In a robot's gripper a lead screw drives this nut, and the nut swings two cranks that close the fingers. Datum: the screw's axis and, across it, the line through both crank pivots.
- Screw: M4 x 0.7, hardened stainless steel.
- Cranks: pivots 25 mm to either side of the axis. Each has a round nose, 5 mm in diameter and 6 mm thick, 18 mm from its pivot. It swings 26 degrees each way from square to the screw.
- The nut slides in a slot 6.2 mm high, whose floor lies 15 mm behind the pivots' line.
- Push along the screw: 250 N rated, 500 N peak, shared by the cranks.
- It must not turn with the screw. Play shows at the fingertips.
- 240 a year.

It runs on a hard steel screw and against the crank noses, so it is phosphor bronze, milled to shape and tapped in a jig.

The nut is 6 mm thick, which lets it slide in the slot and keeps it from turning. That leaves 1 mm of metal above and below the M4 thread. A length of 11 mm gives nearly 16 turns, and at the back end of its travel, 7.9 mm from the middle, it stays 1.6 mm off the slot's floor.

Each end has an open groove 5.1 mm wide, 0.1 mm over the nose. As a crank swings, its nose moves between 7 and 8.8 mm from the axis, so the groove has to be open outward. The nut ends at 9.8 mm.

The groove's cheeks are 2.95 mm wide. At the peak 250 N bears on one about 3.4 mm from its weakest section, which lies in the groove's round bottom and is 3.22 mm wide. That gives some 82 MPa. Between the grooves 8 mm of waist remain for the screw.

The part in FreeCAD (millimetres):

```python
"""Grip nut."""

import FreeCAD as App
import Part
from FreeCAD import Vector

BAR_THICK = 6
LEVER_NOSE = 5
NUT_LENGTH = 11
NUT_HALF = 9.8
NUT_WAIST = 4

groove = LEVER_NOSE + 0.1

x = NUT_LENGTH / 2
r = groove / 2
y = NUT_WAIST + r
z = -BAR_THICK / 2

right = Part.makePolygon([
    Vector(r, -y, z),
    Vector(r, -NUT_HALF, z),
    Vector(x, -NUT_HALF, z),
    Vector(x, NUT_HALF, z),
    Vector(r, NUT_HALF, z),
    Vector(r, y, z),
])
top = Part.Arc(Vector(r, y, z), Vector(0, NUT_WAIST, z), Vector(-r, y, z)).toShape()
left = Part.makePolygon([
    Vector(-r, y, z),
    Vector(-r, NUT_HALF, z),
    Vector(-x, NUT_HALF, z),
    Vector(-x, -NUT_HALF, z),
    Vector(-r, -NUT_HALF, z),
    Vector(-r, -y, z),
])
bottom = Part.Arc(Vector(-r, -y, z), Vector(0, -NUT_WAIST, z), Vector(r, -y, z)).toShape()

profile = Part.Wire(right.Edges + [top] + left.Edges + [bottom])
nut = Part.Face(profile).extrude(Vector(0, 0, BAR_THICK))
nut = nut.cut(Part.makeCylinder(4 / 2, NUT_LENGTH, Vector(-x, 0, 0), Vector(1, 0, 0)))

result = nut
Part.show(result)
```
